A tabletop demonstration rover has a shallow recess in its nose. It needs a front that looks like a radiator mesh.

- The recess is 22.4 mm high. To its sharp corners it is 136.6 mm wide at the top and 116.3 mm at the bottom; all corners have a radius of 7.7 mm.
- Its seat lies 1.8 mm below the nose surface and is a ledge 1.7 mm wide all round. The middle is open behind.
- A badge of 19 × 12 mm, 1 mm thick with 5 mm corner radii, is bonded to the centre of the front. It must not stand proud of the nose.
- It goes in from the front and has to take a visitor's finger.
- Indoor use; it must stay bright without care.
- Ten a year.

The badge needs 1 mm of the 1.8 mm recess, which leaves 0.8 mm for the grille and the glue under both. I laser-cut it from 304 stainless: it stays bright indoors, and flat sheet needs no tool for ten pieces.

The sheet is 0.6 mm thick. One of 0.8 mm would leave nothing for the glue: two layers of 0.05 to 0.1 mm would lift the badge 0.1 to 0.2 mm proud of the nose. With 0.6 mm the badge lies between flush and 0.1 mm below it. Over the 19 mm opening, a finger that presses with 30 N on a 10 mm spot stresses the webs to about 190 MPa, still under the 205 MPa at which 304 may yield.

The outline follows the recess with 0.2 mm of play all round, so it is 22 mm high with 7.5 mm corner radii.

The mesh is rows of 1 mm square holes set on their points, 1.8 mm apart along the diagonals. That leaves webs of 0.8 mm, wider than the 0.6 mm sheet is thick, and opens about 31% of the field (1 / 1.8²).

The holes stop at least 1.4 mm short of the edge, so nearly the whole ledge has solid metal to bond to. Under the badge they reach only a little way in from its edge. The middle stays solid for the glue, and the pattern still seems to run on behind the badge.

The model, in build123d:

```python
"""Grille."""

import math
from build123d import *

GRILLE_H = 22
GRILLE_TOP = 136
GRILLE_FOOT = 116
GRILLE_R = 7.5
GRILLE_T = 0.6  # with the badge's 1, leaves 0.2 of the recess for two layers of glue
GRILLE_LEDGE = 1.5
MESH_HOLE, MESH_PITCH = 1, 1.8
BADGE_W = 19
BADGE_H = 12
CUT = Mode.SUBTRACT


def grille_outline(grow=0):
    with BuildSketch() as outline:
        Polygon((-GRILLE_FOOT / 2, -GRILLE_H / 2), (GRILLE_FOOT / 2, -GRILLE_H / 2), (GRILLE_TOP / 2, GRILLE_H / 2), (-GRILLE_TOP / 2, GRILLE_H / 2), align=None)
        fillet(outline.vertices(), GRILLE_R)
        if grow:
            offset(amount=grow)
    return outline.sketch


def mesh_holes():
    """Centres of the grille's diamonds: inside its border, and none further than 1.5 in under the badge's edge."""
    field, step = grille_outline(-GRILLE_LEDGE - 0.6).face(), MESH_PITCH / math.sqrt(2)
    columns, rows = int(GRILLE_TOP / 2 / step), int(GRILLE_H / 2 / step)
    spots = [(i * step, j * step) for j in range(-rows, rows + 1) for i in range(-columns, columns + 1) if (i + j) % 2]
    return [(x, y) for x, y in spots if (abs(x) > BADGE_W / 2 - 1.5 or abs(y) > BADGE_H / 2 - 1.5) and field.is_inside((x, y, 0))]


with BuildPart() as grille:
    with BuildSketch():
        add(grille_outline())
        with Locations(*mesh_holes()):
            Rectangle(MESH_HOLE, MESH_HOLE, rotation=45, mode=CUT)
    extrude(amount=GRILLE_T)

result = grille.part
```
